The moving part of a linear actuator ties a ball screw to a carriage above it and carries the load. Heights run from the screw's axis, x forward from the front face of a collar on the screw.
- The screw ends at x = 1.5, with two upright flats 6 mm apart and an M4 thread. It must not turn. Its height varies by up to 0.2 mm.
- Carriage: top at 36, centre at x = -66.5, four M3 threads 3 deep, 10 along by 19 across.
- Loads bolt on with four M4 screws, 24 along by 19 across, above the carriage, or two M4 in front, 10 above and below the axis.
- A fixed plate ends at x = -3.5, up to 28 high. Its M4 screw heads, Ø7 x 4, lie on a 31 mm square round the axis.
- A Ø5 stop pin hangs at x = -87, 11 to one side, and takes 300 N at height 25.5.
- 100 N of thrust in front; 2 kN from the Ø15 collar in an overrun. 2,000 a year.

Plate and leg are one piece, because a joint between them would have to hold the screw square. It is sawn from 6061 angle and milled.

The plate is 8 mm thick and 102 long, reaching back past the stop pin. The leg is 10 thick and only 15 wide: the plate's screw heads stand 0.5 mm past its rear face and start 12 mm from the centre, so a wide leg would hit them.

If the leg alone carries the stop's 300 N, the stress below its 6.5 mm root radius is 300 x 29.5 / 250 = 35 MPa. The collar's 2 kN presses on 67 mm² beside the screw's slot, at 30 MPa.

An upright slot, 6.04 wide and 1.5 deep, holds the screw's flats against turning. With a Ø4.5 hole for the M4 clamping screw, the tip can sit 0.25 mm high or low without being bent.

The M3 heads are sunk to leave 3.3 mm below them, so M3 x 6 screws reach 2.7 mm into the carriage and don't bottom.

CAD program (CadQuery, mm):

```python
"""Table. The origin lies on the screw's axis, in the rear face of the leg."""

import cadquery as cq

M4 = 4
frame = 42
axis_height = frame / 2
cap_length, bracket_length, housing_length, flange_thickness = 12.5, 30, 19, 7
sheet, stator_sheets = 0.5, 35
stack = sheet * stator_sheets  # length of the motor's stack of sheets, which sets where the parts ahead of it stand
stator_x = cap_length
bracket_x = stator_x + stack
housing_x = bracket_x + bracket_length
flange_x = housing_x + housing_length
front_x = flange_x + flange_thickness
lead_in = 0.3
pilot_height = 2
overrun = 0.5
tip_x = 96
collar_length = 6
collar_x = front_x + pilot_height + overrun  # drawn in too far, the collar stops on a raised boss on the actuator's front, and the leg presses on it from in front
base_height = 6.5
rail_seat_depth = 0.5
m3_hole_d = 3.4
m3_head_d = 6
rail_z = frame + base_height - rail_seat_depth
carriage_x = 28
carriage_top = 9
carriage_holes = (10, 19)
table_thickness, table_width, table_x, table_screw_grip = 8, 32, 2.5, 3.3
leg_thickness, leg_width, leg_drop, leg_root_r, table_fillet, table_chamfer = 10, 15, 15, 6.5, 3, 1
tip_slot, tip_slot_run, tip_slot_r = 6.04, 8, 10  # upright, so that the table is set to the screw's height
load_holes, front_load_pitch = (24, 19), 20
m4_hole_d, m4_head_d, m4_head_depth = 4.5, 8, 4.2
leg_x = collar_x + collar_length
tip_slot_depth = tip_x - leg_x
table_under = rail_z + carriage_top - axis_height
table_centre = carriage_x - leg_x
stop_x = 7.5
stop_y = 11
stop_hole_d = 4.98


def grid(across, up):
    return [(a * across / 2, b * up / 2) for a, b in ((1, 1), (-1, 1), (-1, -1), (1, -1))]


table_top = table_under + table_thickness
table_rear, stop_spot = table_x - leg_x, (stop_x - leg_x, stop_y)
table_screw_seat = table_under + table_screw_grip
table_screw_spots = [(table_centre + x, y) for x, y in grid(*carriage_holes)]
table_load_spots = [(table_centre + x, y) for x, y in grid(*load_holes)]

table = (
    cq.Workplane("XZ")
    .polyline([(0, -leg_drop), (leg_thickness, -leg_drop), (leg_thickness, table_top), (table_rear, table_top), (table_rear, table_under), (0, table_under)])
    .close()
    .extrude(table_width / 2, both=True)
)
table = table.edges(cq.selectors.NearestToPointSelector((0, 0, table_under))).fillet(leg_root_r)
table = table.edges("|Y and >X").chamfer(table_chamfer)

slot = (
    cq.Workplane("XZ")
    .center(tip_slot_depth - tip_slot_r, 0)
    .slot2D(tip_slot_run + 2 * tip_slot_r, 2 * tip_slot_r, 90)
    .extrude(tip_slot / 2, both=True)
)
table = table.cut(slot)

beside_leg = cq.Workplane("XY").box(2 * leg_thickness, table_width, 2 * table_under).edges("|X").fillet(table_fillet)
beside_leg_y = (leg_width + table_width) / 2
table = table.cut(beside_leg.translate((0, beside_leg_y, 0))).cut(beside_leg.translate((0, -beside_leg_y, 0)))

table = (
    table.copyWorkplane(cq.Workplane("XY", origin=(0, 0, table_top)))
    .pushPoints(table_screw_spots)
    .cboreHole(m3_hole_d, m3_head_d, table_top - table_screw_seat)
    .pushPoints([stop_spot])
    .cskHole(stop_hole_d, stop_hole_d + 2 * lead_in, 90)
    .pushPoints(table_load_spots)
    .hole(M4)
)
table = (
    table.copyWorkplane(cq.Workplane("YZ", origin=(leg_thickness, 0, 0)))
    .pushPoints([(0, 0)])
    .cboreHole(m4_hole_d, m4_head_d, m4_head_depth, depth=leg_thickness)
    .pushPoints([(0, -front_load_pitch / 2), (0, front_load_pitch / 2)])
    .hole(M4, leg_thickness)
)

result = table
```
